Middle segment of the index finger on a powered prosthetic hand. A cord curls the finger; flexible strips at the joints straighten it. Datum: the near hinge line, y to the tip, z to the palm side.
- The far hinge is parallel, at y = 27. The finger is 17 mm wide at the near hinge, 15.5 at the far one; its flat back lies at z = -6.
- The joints close by 90 and 70 degrees. The neighbours' stop faces lean 45 and 35 degrees.
- Strips: 11 × 2.5 mm near, 9 × 3 mm far, centred at z = -0.8 and reaching 10 mm past each hinge. A 2.5 × 6 mm pin from the back locks each, 5.5 mm from the hinge.
- On the hinge lines, the near neighbour has sockets of 2.7 mm radius, the far one heels of 2.5 mm.
- The 0.8 mm cord carries up to 120 N. It turns 9.5 mm up the near stop face and 6 mm up the far one.
- A rubber pad, 10.5 × 7 × 1.5 mm, stands 0.3 mm proud.
- Ten a year.

Pockets from both ends, pin holes from the back and a cord slot between them would need a complicated mould, and ten a year never pay for one. I sinter the segment in PA12, lying on its flat back.

Its own stop faces lean 45 and 35 degrees, so the joints shut at 90 and 70. Where the two faces would meet I round them into a crown 11 mm above the hinges. The pad's recess lies on that crown, 1.2 mm deep in the middle.

Round heels of 2.5 mm radius at the near end and sockets of 2.7 mm at the far end match the neighbours with 0.2 mm of play, and carry the cord's thrust past the strips. The strips' pockets leave 6.8 mm of nylon between them.

The cord runs in a 2 mm slot, under a roof that ends in a lip of 2 mm radius at each stop face. A sharp edge there would saw through a braid at 120 N.

CAD program (CadQuery, mm):

```python
"""Index medial."""

from math import atan2, cos, degrees, hypot, pi, radians, sin, sqrt, tan
import cadquery as cq

LEAD_IN = 0.4
BACK = -6
KEEL = -7.5
FINGER_FULL = 3.2
LENGTHS, WIDTHS, PADS = (23, 27, 21), (18.5, 17, 15.5, 13), (9, 11, 10)  # segment lengths, widths at root, joints and tip, heights of the pads
STUB, STUB_TOP, TIP_ROUND, SHOULDER = 16, 9, 6, 1.5
TIP_FLAT, TIP_Z = 0.4, 2.5  # what is left of the section at a fingertip, and the height of its middle
FINGER_NOTCHES = ((40, 50), (45, 45), (35, 35))
SLIT, CREASE, LEDGE_Z, LEDGE_LIP = 0.2, 1.2, -3, -2.6  # the backs of two segments meet as the opening stop
HEEL_R, HEEL_PLAY = 2.5, 0.2
WEB, WEB_Z, WEB_PLAY = 6, -0.8, 0.4  # a flexure's free length; this far behind the hinge it has that length both straight and shut
TAB, TAB_PLAY, TAB_CORNER = 7, 0.1, 1  # its bonded tabs
PIN_D, PIN_L, PIN_AT, PIN_SUNK = 2.5, 6, 5.5, 1.7  # a pin from the back of the hand locks each tab
FLEXURES = {"wide": (11, 2.5), "pinch": (9, 3)}  # width of web and tabs, sheet
GRIP_PAD = (10.5, 7, 1.5, 1.5)  # width, length, corner, sheet
GRIP_PROUD = 0.3
GRIP_PLAY = 0.15
SLOT_W = 2
SLOT_FLOOR = 0.8
LIP_R = 2
LIP_AT = (13, 9.5, 6)
PUSH_FIT = 0.2


def row_at(rows, s, run):
    """The row at s on curves that pass through the given rows and never overshoot them."""
    steps = [b - a for a, b in zip(run, run[1:])]
    rates = [[(v - u) / h for u, v in zip(a, b)] for a, b, h in zip(rows, rows[1:], steps)]
    slopes = [rates[0], *([2 * p * q / (p + q) if p * q > 0 else 0 for p, q in zip(a, b)] for a, b in zip(rates, rates[1:])), rates[-1]]
    k = min(sum(r <= s for r in run), len(steps)) - 1
    t, h = (s - run[k]) / steps[k], steps[k]
    return [(1 + 2 * t) * (1 - t) ** 2 * a + t * (1 - t) ** 2 * h * p + t * t * (3 - 2 * t) * b + t * t * (t - 1) * h * q
            for a, b, p, q in zip(rows[k], rows[k + 1], slopes[k], slopes[k + 1])]


def evenly(rows, count):
    """Rows at even steps, since a loft through uneven sections bulges."""
    run = [0]
    for a, b in zip(rows, rows[1:]):
        run.append(run[-1] + hypot(b[0] - a[0], max(abs(v - u) for u, v in zip(a[1:4], b[1:4]))))
    return [row_at(rows, run[-1] * k / (count - 1), run) for k in range(count)]


def oval(y, width, low, high, full, count=24):
    """A section across y."""
    points = []
    for k in range(count):
        u, v = sin(2 * pi * k / count), -cos(2 * pi * k / count)
        r = (abs(u) ** full + abs(v) ** full) ** (-1 / full)
        points.append(cq.Vector(width / 2 * u * r, y, (low + high) / 2 + v * r * (high - low) / 2))
    edge = cq.Edge.makeSpline(points, periodic=True, parameters=list(range(count + 1)))
    return cq.Wire.assembleEdges([edge])


def digit_skin():
    """A whole digit before it is notched, from its stub in the palm to its round tip."""
    tops = [pad + SHOULDER for pad in PADS]
    rows = [(-STUB, WIDTHS[0] - 3, KEEL, STUB_TOP)]
    for k in range(3):
        rows.append((sum(LENGTHS[:k]), WIDTHS[k], KEEL, max(tops[max(k - 1, 0):k + 1])))
    tip, width, low, high = sum(LENGTHS), WIDTHS[-1], BACK + 1, PADS[-1] - 1
    for f in (1, 0.95, 0.85, 0.7, 0.55, TIP_FLAT):
        rows.append((tip - TIP_ROUND * (1 - sqrt(1 - f * f) / sqrt(1 - TIP_FLAT ** 2)), width * f, TIP_Z + (low - TIP_Z) * f, TIP_Z + (high - TIP_Z) * f))
    sections = [oval(s, w, low, high, FINGER_FULL) for s, w, low, high in evenly(rows, 30)]
    return cq.Workplane(obj=cq.Solid.makeLoft(sections))


def notch_side(lean, rise):
    """One side of a joint in side view, from the back of the hand up to rise on the notch face."""
    slope = tan(lean)
    return [(SLIT / 2 + CREASE, BACK), (SLIT / 2, BACK + CREASE), (SLIT / 2, SLIT / 2 / slope), (rise * slope, rise)]


def blind_hole(d, depth):
    """A hole along z, with a lead-in at z = 0."""
    return (
        cq.Workplane("XZ")
        .polyline([(0, 0), (d / 2 + LEAD_IN, 0), (d / 2, LEAD_IN), (d / 2, depth), (0, depth)])
        .close()
        .revolve(360, (0, 0), (0, 1))
    )


def pocket(kind):
    """Room for a flexure: its web's window between the heels, its tabs and their glue with a lead-in at each mouth, and the holes of their pins."""
    web, sheet = FLEXURES[kind]
    height = sheet + 2 * TAB_PLAY
    tabs = (
        cq.Workplane("XY", origin=(0, 0, WEB_Z))
        .box(web + 2 * TAB_PLAY, WEB + 2 * (TAB + TAB_PLAY), height)
        .edges("|Z").chamfer(TAB_CORNER)
    )
    mouth = (
        cq.Workplane("XY", origin=(0, 0, WEB_Z))
        .box(web + 2 * WEB_PLAY, WEB + 2 * LEAD_IN, height)
        .edges("|Z").fillet(LEAD_IN)
    )
    window = (
        cq.Workplane("YZ")
        .polyline([(-WEB / 2, LEDGE_LIP), (0, LEDGE_Z), (WEB / 2, LEDGE_LIP), (WEB / 2, WEB), (-WEB / 2, WEB)])
        .close()
        .extrude(web / 2 + WEB_PLAY, both=True)
    )
    room = tabs.union(mouth).union(window)
    for y in (-PIN_AT, PIN_AT):
        room = room.union(blind_hole(PIN_D + PUSH_FIT, PIN_L + PIN_SUNK).translate((0, y, BACK)))
    return room


def slot_floor(kind):
    return WEB_Z + FLEXURES[kind][1] / 2 + TAB_PLAY + SLOT_FLOOR


def slot(near, far, floor, end):
    """A cord's slot through a segment, under a roof that runs from lip to lip; near and far: their centres in side view."""
    run, rise = far[0] - near[0], far[1] - near[1]
    roof = (
        cq.Workplane("YZ")
        .center((near[0] + far[0]) / 2, (near[1] + far[1]) / 2)
        .slot2D(hypot(run, rise) + 2 * LIP_R, 2 * LIP_R, degrees(atan2(rise, run)))
        .extrude(SLOT_W, both=True)
    )
    return (
        cq.Workplane("YZ")
        .polyline([(0, floor), (end, floor), (end, far[1]), far, near, (0, near[1])])
        .close()
        .extrude(SLOT_W / 2, both=True)
        .cut(roof)
    )


k = 1
length, pad = LENGTHS[k], PADS[k]
near, far = radians(FINGER_NOTCHES[k][1]), radians(FINGER_NOTCHES[k + 1][0])

# Where the segment's two notch faces would meet, the radius that rounds them off, and how far along its top lies.
crest = length / (tan(near) + tan(far))
radius = (crest - pad) / (cos((near - far) / 2) / sin((near + far) / 2) - 1)
top_at = (pad - radius) * tan(near) + radius / cos(near)

# The outside of the segment, with its own hinge at the origin.
corners = [*notch_side(near, crest), *[(length - s, z) for s, z in notch_side(far, crest)[-2::-1]]]
outside = (
    cq.Workplane("YZ")
    .polyline(corners).close()
    .extrude(max(WIDTHS), both=True)
    .edges(">Z").fillet(radius)
    .union(cq.Workplane("YZ").circle(HEEL_R).extrude(max(WIDTHS), both=True))
    .cut(cq.Workplane("YZ").center(length, 0).circle(HEEL_R + HEEL_PLAY).extrude(max(WIDTHS), both=True))
    .intersect(digit_skin().translate((0, -sum(LENGTHS[:k]), 0)))
)

near_lip = (LIP_AT[k] * sin(near), LIP_AT[k] * cos(near))
far_lip = (length - LIP_AT[k + 1] * sin(far), LIP_AT[k + 1] * cos(far))
cord = slot(near_lip, far_lip, max(slot_floor("wide"), slot_floor("pinch")), length)

# The recess of the rubber pad.
width, pad_length, corner, sheet = GRIP_PAD
recess = (
    cq.Workplane("XY")
    .box(width + 2 * GRIP_PLAY, pad_length + 2 * GRIP_PLAY, sheet + 1, centered=(True, True, False))
    .edges("|Z").fillet(corner + GRIP_PLAY)
    .translate((0, top_at, pad + GRIP_PROUD - sheet))
)

result = (
    outside
    .cut(pocket("wide"))
    .cut(cord)
    .cut(pocket("pinch").translate((0, length, 0)))
    .cut(recess)
)
```
